Wanted: the small front wheel of a home robot that drives on hard floors at 0.25 m/s.

Take the middle of its axle as datum. The axle is a fixed steel pin, 2 mm in diameter, and the floor lies 7.0 mm below it. Three grooves along one half of the pin raise ridges that hold it in the holder; they grow from nothing at the pin's middle to about 2.15 mm across at its end, 8 mm away. The holder gives a pocket 10.6 mm wide at the axle, with a round roof of 7.5 mm radius. The holder swivels through full turns, often with the robot standing still, so the wheel should twist on the floor with little effort.

The load is 0.9 N as a rule, and 3.5 N when the robot is set down nose first. Hair and dust are normal, and nobody will ever oil it. 30,000 a year.

A dry bearing on a steel pin and wear on hard floors both suit nylon, so the roller is moulded in PA6 and needs no bush.

It is a ball of 7 mm radius cut to 10 mm width. The barrel shape touches the floor near its middle only, so it twists easily as the holder swivels. The pocket leaves 0.3 mm at either side.

The bore is 2.2 mm, which gives 0.2 mm of play on the pin's smooth half. The ridges on the other half are about 2.1 mm across where they leave the roller, so 0.1 mm of play remains there. At 3.5 N its pressure is 3.5 / (2 x 10) = 0.18 MPa, and 0.35 MPa if only half the length bears, little for nylon.

Ring-shaped hollows from both ends leave a 1.6 mm web in the middle and a hub with a 1.2 mm wall. They save material and shorten cooling. The tread is still 3.2 mm thick beside the web, so some sinking at the crown has to be watched.

CAD program (build123d, mm):

```python
"""Caster roller. Its origin is the middle of the axle, and z runs along the axle, so it lies on its side here."""

from build123d import *

ROLLER_R = 7.0
ROLLER_W = 10.0
AXLE_D = 2.0


def turned(*points):
    """A body of revolution about z, through (radius, z) corners."""
    with BuildPart() as body:
        with BuildSketch(Plane.XZ):
            Polygon(*points, align=None)
        revolve(axis=Axis.Z)
    return body.part


with BuildPart() as roller:
    Sphere(ROLLER_R)
    Box(2 * ROLLER_R + 1, 2 * ROLLER_R + 1, ROLLER_W, mode=Mode.INTERSECT)
    for way in (1, -1):  # cored from both ends
        add(turned((2.3, way * ROLLER_W / 2), (2.4, way * 0.8), (3.7, way * 0.8), (3.8, way * ROLLER_W / 2)), mode=Mode.SUBTRACT)
    Hole(AXLE_D / 2 + 0.1)

result = roller.part
```
